Please design the gear that drives a small servo's output wheel. It spins freely on a 1.2 mm hardened pin, above a smaller gear on the same pin. Heights start at that gear's top, which may carry a gate scar 2.1 mm across and 0.5 mm high.

On one side, 6.65 mm away, is the driver: 8 teeth, module 0.35, from 4.25 to 7.55 mm. Its hub below, of 3.85 mm radius, ends at 3.75 mm. On the other side, 8.5 mm away, is the output wheel: 26 teeth, module 0.5, from 0.1 to 4.35 mm, with a shaft of 2.85 mm radius above it. Pressure angle is 25 degrees; pinions are shifted +0.3 and wheels -0.3. Round the pin the fixed cover begins at 7.8 mm, with a pocket 2.3 mm across and up to 8.1 mm for this gear's own gate scar. Round the output shaft, out to 5.1 mm from its axis, the cover begins at 7.65 mm.

At stall the driver pushes with 17 N and the output wheel resists with 38 N. Top speed is 163 rpm, and 100,000 are made each year.

With 38 N on the small teeth, strength comes before silence here, and 163 rpm is slow. Glass-filled nylon is the choice, moulded in one piece.

The centre distances give 30 teeth of module 0.35 on the wheel and 8 of module 0.5 on the pinion. The pinion goes below, level with the output wheel, and is 4.5 mm long so that it covers that wheel's full face. The wheel lies above it, 2.8 mm wide. Its tips reach 5.51 mm, and the output shaft leaves 5.65 mm.

A solid wheel that thick would sink as it cools. It is cored from above to a 1.4 mm web, and rim and hub are then about 1.2 mm thick as well. A short hub on top takes the end play against the cover, so the teeth don't rub. The hub's top is at 7.55 mm and has 0.25 mm to go, but a gate scar of 0.5 mm on it would meet the floor of the cover's pocket after 0.05 mm and rub there instead. This gear's scar must therefore be trimmed to 0.25 mm at most, which leaves 0.3 mm over it. In the underside a pocket, 2.3 mm across and 0.5 mm deep, gives the scar below room to turn.

The part in CadQuery (millimetres):

```python
"""Third gear. Pinion below, wheel above. Its underside is at z = 0, which is 0.05 mm above the brief's datum; the Z_ levels count from the servo's base, where that datum is at 22.55"""

from math import acos, cos, pi, radians, sin, tan
import cadquery as cq

SLIP = 0.1  # play a side where one moulding locates another
LEAD_IN = 0.3
# module, pinion teeth, wheel teeth, thicken, backlash
STAGES = [(0.3, 8, 35, 0, 0.04), (0.35, 8, 30, 0.02, 0.04), (0.35, 8, 30, 0.02, 0.04), (0.5, 8, 26, 0, 0.03)]
PRESSURE_ANGLE, SHIFT, PINION_ADDENDUM, WHEEL_ADDENDUM = 25, 0.3, 0.95, 1.05  # the last three in modules
ROOT_ROUND = 0.4  # height in modules over which each gap ends in one full round, tangent to both flanks
Z_PINION_2 = (26.8, 30.1)
Z_WHEEL_3, Z_PINION_3 = (27.1, 29.9), (22.6, 27.1)
Z_GEAR_TOP = Z_PINION_2[1]
GATE_D, GATE_SCAR = 2.1, 0.5  # ring gate on top of each compound gear, inside the pinions' roots; the most that a gate leaves standing
RUNNING = 0.03  # across each gear pin, with the nylon conditioned; the moulds' core pins are lapped to suit
CENTRE_PIN_D = 1.2
GEAR_HUB_R = 1.4
WEB_R, WEB_T = (1.8, 3.5), 1.4  # the third wheel is cored to a web


def tip_radius(stage, wheel):
    m, pinion_count, wheel_count, _, _ = STAGES[stage]
    return m * (wheel_count / 2 + WHEEL_ADDENDUM - SHIFT if wheel else pinion_count / 2 + PINION_ADDENDUM + SHIFT)


def teeth(stage, wheel, z, toward):
    """Involute outline of a stage's wheel or pinion. A pinion turns a tooth to its mate, which lies toward that angle; a wheel, a gap."""
    m, pinion_count, wheel_count, thicken, backlash = STAGES[stage]
    count = wheel_count if wheel else pinion_count
    shift, alpha = -SHIFT if wheel else SHIFT, radians(PRESSURE_ANGLE)
    base, root, tip = m * count / 2 * cos(alpha), m * (count / 2 - 1.25 + shift), tip_radius(stage, wheel)
    thickness = pi / 2 + 2 * shift * tan(alpha) + (-thicken - backlash if wheel else thicken) / m
    foot = root + ROOT_ROUND * m
    start = max(base, foot)
    middle = (start + tip) / 2

    def point(r, tooth, side):
        pressure = acos(min(base / r, 1))
        half = thickness / count + tan(alpha) - alpha - tan(pressure) + pressure
        angle = radians(toward) + 2 * pi * (tooth + 0.5 * wheel) / count + side * half
        return r * cos(angle), r * sin(angle)

    outline = cq.Workplane("XY", origin=(0, 0, z)).moveTo(*point(foot, 0, -1))
    for k in range(count):
        if foot < base:
            outline = outline.lineTo(*point(base, k, -1))
        outline = (
            outline.threePointArc(point(middle, k, -1), point(tip, k, -1))
            .threePointArc(point(tip, k, 0), point(tip, k, 1))
            .threePointArc(point(middle, k, 1), point(start, k, 1))
        )
        if foot < base:
            outline = outline.lineTo(*point(foot, k, 1))
        outline = outline.tangentArcPoint(point(foot, k + 1, -1), relative=False)
    return outline.close()


def post(r, z0, z1, draft=1):
    """A round boss or core of radius r at z0 that narrows toward z1."""
    small = r - abs(z1 - z0) * tan(radians(draft))
    cone = cq.Solid.makeCone(r, small, abs(z1 - z0), cq.Vector(0, 0, z0), cq.Vector(0, 0, z1 - z0))
    return cq.Workplane(obj=cone)


def socket(d, z0, z1, lead=LEAD_IN):
    """A straight hole from its mouth at z0 to z1, with a lead-in."""
    way = 1 if z1 > z0 else -1
    return (
        cq.Workplane("XZ")
        .polyline([(0, z0), (d / 2 + lead * 0.6, z0), (d / 2, z0 + way * lead), (d / 2, z1), (0, z1)])
        .close()
        .revolve(360, (0, 0), (0, 1))
    )


def pocketed_socket(d, z0, z_floor, z1):
    """A pin's hole from z0 up to z1, behind a pocket in which the gate scar of the gear below turns freely"""
    return post(GATE_D / 2 + SLIP, z0, z_floor).union(socket(d, z_floor, z1))


z0 = Z_PINION_3[0]
under, over, top = Z_WHEEL_3[0] - z0, Z_WHEEL_3[1] - z0, Z_GEAR_TOP - z0

# the wheel is cored to a web
coring = (
    cq.Workplane("XY", origin=(0, 0, under + WEB_T))
    .circle(WEB_R[1])
    .circle(WEB_R[0])
    .extrude(over - under - WEB_T)
)

result = (
    teeth(3, False, 0, 0)
    .extrude(under)
    .union(teeth(2, True, under, 180).extrude(over - under))
    .cut(coring)
    .union(post(GEAR_HUB_R, over, top))
    .cut(pocketed_socket(CENTRE_PIN_D + RUNNING, 0, GATE_SCAR, top))
)
```
